This body holds a rack door's fold-out lock handle, 3,000 a year. Datum: its middle, on the door's front face. It fills an opening 26.4 × 175.5 mm in 1.2 mm sheet, over a seal squeezed to 2.5 mm. Two 3.5 mm tapping screws pull it back, 40 mm above and 20 below, on seats 14 mm behind. A 12 mm spindle turns 74.7 mm above; its collar sits 3 mm behind, its O-ring starts 13 behind. Its stop plate, 14.6 to 17.6 mm behind, has two opposite teeth, 5 mm wide to radius 12.3, and may turn only 90 degrees. The door's latch cam, 19 mm wide, turns with it, flat against its back, and must clear the body. The 20 mm wide lever reaches 110 mm down from the spindle and 2 mm behind. Below it a 20 × 45 mm button, underside 6.7 mm in front, rocks 10 degrees on a 3 mm pin 40.8 below and 13 behind. Its 6 mm spring stands 54.8 below, 18 behind. When locked, the lock's cam reaches up to 61.8 below, its back 6.5 behind.

So many seats in one body call for a moulding, and PA6-GF30 is stiff enough to hold screws and a bearing. Everything opens front to back, and most walls have at least 1 degree of draft, so the tool needs no slides. Only the button's pin hole is drilled across afterwards, at 2.9 mm for a press fit.

The rim is 33 × 184 mm and stands 8 mm proud of the door. It covers the opening by 3.3 mm at the sides and is cored from behind to keep the walls near 2 mm. The lever lies in a recess 21.6 mm wide, whose walls stop it turning. The floor, 3 mm behind the door's face, leaves it 1 mm of extra travel for snapping shut.

Behind the button the recess deepens to 18 mm. A rib there ends 0.4 mm under the lock's cam and blocks the button when locked; two more ribs end its stroke at 10 degrees. Round the spindle's 12.3 mm bore, two arched stops catch the teeth at both ends of the quarter turn.

The model, in CadQuery:

```python
"""Housing."""

import cadquery as cq
from math import cos, radians, tan

DRAFT = 1
DOOR_D = 19
HOUSING_W = 33
HOUSING_L = 184
HOUSING_H = 8
WALL = 2
SKIRT = 1.7
RECESS_W, RECESS_L, FLOOR_Z = 21.6, 171, -3
WELL_Z = -18
SEAL_ROOM = 2.5
HOUSING_R = 2.5
BOSS_Y, BOSS_D, BOSS_Z, PILOT_D = (40, -20), 7.4, -14, 2.8
SPINDLE_Y, PIVOT_Z = (RECESS_L - RECESS_W) / 2, 6.5
LEVER_W = 20
LEVER_L = 110
HOUSING_HOLE = 2.9
SHANK_D = 12
SHANK_PLAY = 0.3
JOURNAL_Z = -13
RING_ROOM = 1.6
STOP_Z, STOP_D, STOP_T, TOOTH_W, TOOTH_R = JOURNAL_Z - RING_ROOM, 16, 3, 5, 12.3
CAM_Z = STOP_Z - STOP_T
BUTTON_L, BUTTON_T, BUTTON_PRESS = 45, 3.3, 10
BUTTON_TOP, BUTTON_Z = SPINDLE_Y - LEVER_L - 1.5, PIVOT_Z + 0.2
LUG_W = 8
ROCK_Z = -13
PEG_D = 4.2
PEG_H = 3
ROCK_Y, PEG_Y, CYLINDER_Y = BUTTON_TOP - LUG_W / 2, BUTTON_TOP - 18, BUTTON_TOP - BUTTON_L + LEVER_W / 2
LAND = 20  # from the button's pin to the far edge of its stop
LAND_Z = ROCK_Z + (BUTTON_Z - ROCK_Z) / cos(radians(BUTTON_PRESS)) - LAND * tan(radians(BUTTON_PRESS))
CYLINDER = dict(d=12, flats=10.5, head=15, head_h=1.5, plug=8.5, nut=14, grip=13, cam=10, cam_w=7)
CYLINDER_Z = BUTTON_Z + BUTTON_T - CYLINDER["head_h"]
LOCK_CAM_T = 2
SLOPE = tan(radians(DRAFT))


def recess(top, floor, well_floor, wall=0):
    """The recess with its deep end behind the button, or the outside of its wall."""
    low, high = (RECESS_W / 2 + wall - (HOUSING_H - z) * SLOPE for z in (well_floor, top))
    middle = (
        cq.Workplane("XZ")
        .polyline([(-low, well_floor), (low, well_floor), (high, top), (-high, top)])
        .close()
        .extrude(SPINDLE_Y, both=True)
    )
    end = (
        cq.Workplane("XZ", origin=(0, SPINDLE_Y, 0))
        .polyline([(0, well_floor), (low, well_floor), (high, top), (0, top)])
        .close()
        .revolve(180, (0, 0), (0, 1))
    )

    # the well ends at a drafted wall, and the rest of the recess is shallow
    well_end = BUTTON_TOP + wall - 0.1
    below = well_floor - 1
    shallow = (
        cq.Workplane("YZ")
        .polyline(
            [
                (well_end - (FLOOR_Z - floor) * SLOPE, floor),
                (well_end - (FLOOR_Z - below) * SLOPE, below),
                (HOUSING_L, below),
                (HOUSING_L, floor),
            ]
        )
        .close()
        .extrude(HOUSING_W, both=True)
    )
    return middle.union(end).union(end.mirror("XZ")).cut(shallow)


def drafted_pin(radius, y, top, bottom, draft=SLOPE):
    """A round pin that narrows downwards."""
    height = top - bottom
    return cq.Workplane(
        obj=cq.Solid.makeCone(
            radius, radius - height * draft, height, cq.Vector(0, y, top), cq.Vector(0, 0, -1)
        )
    )


def quarter(corner, radius, top, bottom, draft):
    """A quarter disc with its corner off the centre and drafted sides."""
    low = corner + (top - bottom) * draft
    across = (
        cq.Workplane("XZ")
        .polyline([(-corner, top), (-low, bottom), (-HOUSING_W, bottom), (-HOUSING_W, top)])
        .close()
        .extrude(HOUSING_W, both=True)
    )
    along = (
        cq.Workplane("YZ")
        .polyline([(corner, top), (low, bottom), (HOUSING_W, bottom), (HOUSING_W, top)])
        .close()
        .extrude(HOUSING_W, both=True)
    )
    return drafted_pin(radius, 0, top, bottom, draft).intersect(across).intersect(along)


def housing_moulding():
    back, face = FLOOR_Z - WALL, TOOTH_W / 2 - 0.15
    housing = (
        cq.Workplane("XY", origin=(0, 0, SEAL_ROOM))
        .placeSketch(cq.Sketch().rect(HOUSING_W, HOUSING_L).vertices().fillet(HOUSING_R))
        .extrude(HOUSING_H - SEAL_ROOM, taper=3)
        .faces(">Z")
        .edges()
        .fillet(1.2)
    )
    core = (  # cored from behind
        cq.Workplane("XY", origin=(0, 0, SEAL_ROOM))
        .placeSketch(cq.Sketch().rect(HOUSING_W - 2 * SKIRT, HOUSING_L - 2 * SKIRT).vertices().fillet(1))
        .extrude(HOUSING_H - WALL - SEAL_ROOM, taper=2)
    )
    housing = housing.cut(core)
    housing = housing.union(recess(HOUSING_H - WALL, back, WELL_Z - WALL, WALL))

    stop_end = CAM_Z + 0.4
    stop = quarter(face, TOOTH_R + 0.2, back, stop_end, SLOPE).cut(
        quarter(face + 1.2 * WALL, TOOTH_R - 0.8 * WALL, back, stop_end, -SLOPE)
    )
    for half in (0, 180):  # two arched stops, each of which ends the quarter turn both ways
        housing = housing.union(stop.rotate((0, 0, 0), (0, 0, 1), half).translate((0, SPINDLE_Y, 0)))
    housing = housing.cut(
        cq.Workplane("XY", origin=(0, SPINDLE_Y, JOURNAL_Z)).circle(STOP_D / 2 + 0.3).extrude(-DOOR_D)
    )

    # spindle bearing
    housing = housing.union(drafted_pin(SHANK_D / 2 + WALL + SHANK_PLAY, SPINDLE_Y, back, JOURNAL_Z))
    for y in BOSS_Y:  # screw bosses
        housing = housing.union(drafted_pin(BOSS_D / 2, y, back, BOSS_Z))
    housing = housing.cut(
        cq.Workplane("XY", origin=(0, 0, FLOOR_Z - 0.8 * WALL))
        .pushPoints([(0, y) for y in BOSS_Y])
        .circle(PILOT_D / 2)
        .extrude(-DOOR_D)
    )

    housing = housing.cut(recess(HOUSING_H, FLOOR_Z, WELL_Z))
    housing = housing.cut(drafted_pin((SHANK_D + SHANK_PLAY) / 2, SPINDLE_Y, FLOOR_Z, JOURNAL_Z))

    rib = (  # the locked cylinder's cam stands on this rib
        cq.Workplane("XY", origin=(0, CYLINDER_Y + CYLINDER["cam"] - WALL, WELL_Z))
        .rect(RECESS_W + WALL, WALL + 0.2)
        .extrude(CYLINDER_Z - CYLINDER["grip"] - LOCK_CAM_T - 0.4 - WELL_Z, taper=DRAFT)
    )
    landing = (  # the pressed button lands on these ribs
        cq.Workplane("XY", origin=(0, ROCK_Y - LAND + WALL / 2, WELL_Z))
        .rarray(RECESS_W - WALL, 1, 2, 1)
        .rect(1.8 * WALL, WALL + 2 * (LAND_Z - WELL_Z) * SLOPE)
        .extrude(LAND_Z - WELL_Z, taper=DRAFT)
    )
    peg = cq.Workplane(
        obj=cq.Solid.makeCone(PEG_D / 2, PEG_D / 2 - 0.3, PEG_H, cq.Vector(0, PEG_Y, WELL_Z))
    )
    return housing.union(rib).union(landing).union(peg)


housing = housing_moulding().cut(
    cq.Workplane("YZ", origin=(0, ROCK_Y, ROCK_Z)).circle(HOUSING_HOLE / 2).extrude(HOUSING_W, both=True)
)

result = housing
```
